A sprue picker's downward stroke is set by a clamp that the setter slides along the arm's guide rail. Design the half that carries the striker plate.

- Datum: the rail's top face and middle plane. The rail is 15 mm wide. A groove in each side, 1.5 mm deep, runs from 5.5 to 9.5 mm below the top; the arm's face lies 15 mm below it.
- The opposite half has a bearing face on the middle plane, 11.5 to 14 mm above the rail. Its two M6 threads lie 5 mm above the rail, 19 and 32 mm below the striker.
- The striker lies on this part's upper end, with two 5.5 mm holes 14 mm from the middle plane: 8 mm above and 3 mm below the rail's top.
- An absorber pushes the striker upward with 450 N, 39 mm from the middle plane.
- At the stop, 40 mm are free below the striker.
- 400 a year; the rail is greasy.

The clamp must hold 450 N on a greasy rail without marking its running grooves, so it grips the plain sides of the rail's head. Steel takes the threads and the squeeze: S235, milled from flat bar and nickel-plated.

A heel above the rail meets the other half, and the lower end presses on the rail. The M6 screws sit midway between the two contacts, so half their force reaches the rail. At 8 kN a screw that is 8 kN on each side; with friction of 0.1 the clamp holds 1.6 kN.

A lip reaches 1.3 mm into the groove with 0.2 mm of play, so the loosened clamp can slide but not fall off.

The absorber pushes off-centre with 450 × 39 = 17.6 N m. A length of 39 mm along the rail resists that tilt and leaves 1 mm of the free height. Two M5 threads, 10 mm deep, hold the striker; the push tries to lift it, with some 1.4 kN on the two screws together.

The model, in CadQuery:

```python
"""Stop jaw.

X = 0 is the arm's centre line: the rail's top lies at X = -30 and faces -X. Y = 0 is the rail's middle plane.
Z runs up the arm, and the striker lies on the end at Z = 668.
"""

import cadquery as cq

PITCH = {3: 0.5, 4: 0.7, 5: 0.8, 6: 1, 8: 1.25, 10: 1.5, 12: 1.75, 16: 2}
CLEAR = {3: 3.4, 4: 4.5, 5: 5.5, 6: 6.6, 8: 9, 10: 11}
PROFILE_HALF = 15
RAIL_W = 15
RAIL_H = 15
RAIL_TOP = -PROFILE_HALF - RAIL_H
RAIL_GROOVE_X, RAIL_GROOVE = (RAIL_TOP + 5.5, RAIL_TOP + 9.5), 1.5
STROKE_STOP_X, STROKE_STOP_HALF, STROKE_STOP_Z, STROKE_STOP_GAP, STROKE_STOP_HEEL = (-44, -21), 20, (629, 668), 0.5, 2.5
STROKE_STOP_SCREWS = [(-35, STROKE_STOP_Z[0] + z) for z in (7, 20)]
STRIKER_SCREWS = [(x, -14) for x in (-38, -27)]


def tap(body, plane, points, m, depth):
    """A blind thread, with its pilot hole three pitches deeper."""
    pitch = PITCH[m]
    body = body.copyWorkplane(plane).pushPoints(points).hole(m, depth)
    return body.copyWorkplane(plane).pushPoints(points).hole(round(m - pitch, 1), depth + 3 * pitch)


def stop_jaw(side):
    """One half of the stroke stop: it bears on the other's heel and on the rail's head, and its lip lies in the rail's groove."""
    (front, back), lip = STROKE_STOP_X, RAIL_GROOVE_X[0] + 0.2
    heel = front + STROKE_STOP_HEEL
    corners = [(front, 0), (heel, 0), (heel, STROKE_STOP_GAP), (RAIL_TOP - 0.2, STROKE_STOP_GAP), (RAIL_TOP - 0.2, RAIL_W / 2), (lip, RAIL_W / 2),
               (lip, RAIL_W / 2 - RAIL_GROOVE + 0.2),
               (back, RAIL_W / 2 - RAIL_GROOVE + 0.2), (back, STROKE_STOP_HALF), (front, STROKE_STOP_HALF)]
    return (
        cq.Workplane("XY", origin=(0, 0, STROKE_STOP_Z[0]))
        .polyline([(x, side * y) for x, y in corners])
        .close()
        .extrude(STROKE_STOP_Z[1] - STROKE_STOP_Z[0])
    )


jaw = (
    stop_jaw(-1)
    .copyWorkplane(cq.Workplane("XZ", origin=(0, -STROKE_STOP_HALF, 0)))
    .pushPoints(STROKE_STOP_SCREWS)
    .hole(CLEAR[6])
)
jaw = tap(jaw, cq.Workplane("XY", origin=(0, 0, STROKE_STOP_Z[1])), STRIKER_SCREWS, 5, 10)

result = jaw
```
